- Joins a gearmotor's shaft to a track sprocket made of two discs. The sprocket has no other support.
- Datum: the gearbox's mounting face, distances outward along the shaft.
- Shaft: 6 mm, ending at 22 mm with a 0.5 mm chamfer; the last 15.5 mm have a flat, 5.4 mm over it. A 12 mm boss ends at 6 mm.
- Inner disc: from 17 to 19 mm, round 12.2 mm bore. Its screw heads start at 14 mm and come in to 6.75 mm from the axis.
- Outer disc: from 47 to 49 mm, 8.2 mm bore with two flats 6.7 mm apart. It takes the torque and is held by a 12 mm washer.
- Peak torque 0.78 N m either way; 36 N across the axis at 33 mm.
- Sprockets must come off with hex keys. 200 a year, dusty use.

The part is round with three diameters, so it is turned from 6061-T6 bar. Two flats are then milled and one cross hole drilled.

The shaft hole is 15.5 mm deep and reamed to 6 mm over the first 14.5. The shaft's end seats on its floor, which places the sprocket along the axis without measuring. The mouth then stands 0.5 mm off the gearbox's boss. A reamer's tapered tip can't finish a hole right to its floor, so the last 1 mm is bored out to 6.2 mm before reaming. If the last 0.5 mm were left 5.8 mm wide from the drill, the shaft's chamfer would meet that step 0.1 mm before the end reached the floor.

An M4 set screw bears on the shaft's flat. A 15 mm collar gives it 4.5 mm of thread depth; the 12 mm body alone would give 3. The collar is 7 mm long and stops 0.5 mm short of the sprocket's screw heads.

The 12 mm body centres the inner disc and ends in a shoulder for the outer one. The 8 mm spigot has flats 6.5 mm apart. With half of each flat bearing, peak torque presses on them with about 780 / (2.33² x 1.8) = 80 MPa. The spigot is 1.8 mm long, shorter than the disc is thick, so the M4 end screw's washer clamps the disc.

The model, in build123d:

```python
"""Coupling. Reamed for the 6 mm motor shaft at z = 0, where a collar takes the set screw; the far end has two flats for the torque, and an M4 thread for the end screw. z = 0 is the mouth, 6.5 mm outward from the gearbox's mounting face."""

from build123d import *

SHEET = 2
LEAD_IN = 0.3
TRACK_X = 103
SPROCKET_GAP = 28
SHAFT_D = 6
SHAFT_LENGTH = 22
RECESS_D, RECESS_LENGTH = 6.2, 1  # at the hole's floor, where the reamer can't finish; it clears the shaft's chamfer
COUPLING_D, COLLAR_D, COLLAR_LENGTH, SET_SCREW = 12, 15, 7, (4, 5)
SPIGOT_D, SPIGOT_FLATS, SPIGOT_LENGTH, END_THREAD = 8, 6.5, 1.8, 10
SHAFT_HOLE_DEPTH = 15.5  # to the floor on which the shaft's end seats, to set the sprocket's place along the axis
SIDE_X = 72
INSIDE_X = SIDE_X - SHEET
COUPLING_FROM = INSIDE_X + SHAFT_LENGTH - SHAFT_HOLE_DEPTH
COUPLING_LENGTH = TRACK_X + SPROCKET_GAP / 2 - COUPLING_FROM
BASE = (Align.CENTER, Align.CENTER, Align.MIN)
FLIP = Rot(180, 0, 0)

with BuildPart() as coupling:
    Cylinder(COLLAR_D / 2, COLLAR_LENGTH, align=BASE)
    chamfer(coupling.edges().filter_by(GeomType.CIRCLE), LEAD_IN)
    Cylinder(COUPLING_D / 2, COUPLING_LENGTH, align=BASE)
    chamfer(coupling.edges().sort_by(Axis.Z)[-1], LEAD_IN)
    with Locations((0, 0, COUPLING_LENGTH)):
        Cylinder(SPIGOT_D / 2, SPIGOT_LENGTH, align=BASE)
    chamfer(coupling.edges().sort_by(Axis.Z)[-1], LEAD_IN)
    with Locations((0, 0, COUPLING_LENGTH)), GridLocations(0, SPIGOT_FLATS + 2, 1, 2):
        Box(SPIGOT_D, 2, SPIGOT_LENGTH, align=BASE, mode=Mode.SUBTRACT)
    with Locations(FLIP):
        CounterSinkHole(SHAFT_D / 2, SHAFT_D / 2 + LEAD_IN, SHAFT_HOLE_DEPTH, 90)
    with Locations((0, 0, SHAFT_HOLE_DEPTH - RECESS_LENGTH)):
        Cylinder(RECESS_D / 2, RECESS_LENGTH, align=BASE, mode=Mode.SUBTRACT)
    with Locations((0, 0, COUPLING_LENGTH + SPIGOT_LENGTH)):
        CounterBoreHole(1.65, 2, END_THREAD, END_THREAD + 3)
    with Locations(Pos(0, 0, COLLAR_LENGTH / 2) * Rot(-90, 0, 0)):
        Cylinder(SET_SCREW[0] / 2, COLLAR_D / 2, align=BASE, mode=Mode.SUBTRACT)  # M4

result = coupling.part
```
